The beam joins the tops of two lift posts and carries the lift chains' upper idlers.

Measure from the middle of its underside, x across the machine, y to the rear. The posts are channels 102 deep (in y), centred at y = 2; their outer faces are at x = ±480 and they reach 60 mm inward. A plate welded to each end of the beam is bolted to the outer face of its post. The idlers lie below at x = ±150, y = 37. Each pulls down with 15.1 kN through two M16 screws, 56 mm either side of it, which are turned from above.

Also fixed to the underside: M10 rubber buffers at x = ±392.5, y = 2, and two M6 shoulder screws at x = ±73, y = -58. A switch bracket hangs on the rear face, on two M10 bolts that cross the beam at x = -123 and x = -16, 53 mm above the underside. Two cables, 5 and 14 mm thick, enter at the left end and must leave downward near y = -12, to hang at x = 0 and x = 90. The thicker one bends with a radius of 70 mm, so it crosses the underside near x = 78; a fitter has to reach them there. The hall leaves 460 mm of height. 30 a year.

Two pulls of 15.1 kN, each 330 mm inside the posts' outer faces, bend the beam with 5.0 kN m. A closed tube carries that and also hides the cables. I choose 160 x 80 x 6 in S355, sawn 960 long so that it rests on both posts.

The M16 screws pass through both walls in 24.1 mm holes. These take welded sleeves, so that tightening a screw cannot crush the tube. The switch bracket's bolts cross the tube through 20.1 mm holes in the same way.

The cables leave by one oval opening of 116 x 40 in the lower wall, from x = -20 to 96, large enough for fingers. It lies in the most heavily bent stretch, so it sets the stress: with the nearest screw hole, about 100 MPa.

The 6 mm wall holds the M10 and M6 threads directly, with no nuts inside. The opening is milled, the rest drilled.

The model, in CadQuery:

```python
"""Top beam, about the middle of the tube: z = 0 lies 40 above its underside. The constants give places in the whole machine."""

import cadquery as cq

SIDES = (-1, 1)
SPACER_HOLE = 20.1
POST_X, POST_Y, POST_TOP = 480, 1465, 2535
BUFFER_X = 392.5
TOP_BEAM, TOP_BEAM_Y = (160, 80, 6), 1463
TOP_BEAM_Z = POST_TOP + TOP_BEAM[1] / 2
HANGERS, HANGER_Y = (-73, 73), 1405
HANGER_THREAD = (6, 11)
BRACKET_BOLTS, BRACKET_BOLT_Z = (-123, -16), 2588
CARRIER_Y = POST_Y - 14
HAND_HOLE, HAND_HOLE_X = (116, 40), 38
LIFT_Y = 1500
LIFT_CHAIN_X = 150
TAKE_UP_SCREWS = (-56, 56)
SCREW_SLEEVE = (24, 3)


def tube(section, long):
    """A length of hollow section along x, about its middle: cold-formed to EN 10219."""
    wide, high, wall = section
    corner = 2 * wall
    outside = cq.Workplane("XY").box(long, wide, high).edges("|X").fillet(corner)
    inside = (
        cq.Workplane("XY")
        .box(long, wide - 2 * wall, high - 2 * wall)
        .edges("|X")
        .fillet(corner - wall)
    )
    return outside.cut(inside)


def drill(plane, d, points, deep):
    """Holes that go through; one of a thread's diameter is tapped."""
    return plane.pushPoints(points).circle(d / 2).extrude(deep)


TAKE_UP_X = [s * LIFT_CHAIN_X + x for s in SIDES for x in TAKE_UP_SCREWS]

wide, high, wall = TOP_BEAM
underside = cq.Workplane("XY", origin=(0, 0, -high / 2))
side = cq.Workplane("XZ", origin=(0, wide / 2, 0))

result = (
    tube(TOP_BEAM, 2 * POST_X)
    .cut(drill(underside, 10, [(s * BUFFER_X, POST_Y - TOP_BEAM_Y) for s in SIDES], wall))
    .cut(drill(underside, HANGER_THREAD[0], [(x, HANGER_Y - TOP_BEAM_Y) for x in HANGERS], wall))
    .cut(drill(underside, SCREW_SLEEVE[0] + 0.1, [(x, LIFT_Y - TOP_BEAM_Y) for x in TAKE_UP_X], high))
    .cut(drill(side, SPACER_HOLE, [(x, BRACKET_BOLT_Z - TOP_BEAM_Z) for x in BRACKET_BOLTS], wide))
    .cut(underside.center(HAND_HOLE_X, CARRIER_Y - TOP_BEAM_Y).slot2D(*HAND_HOLE).extrude(wall))
)
```
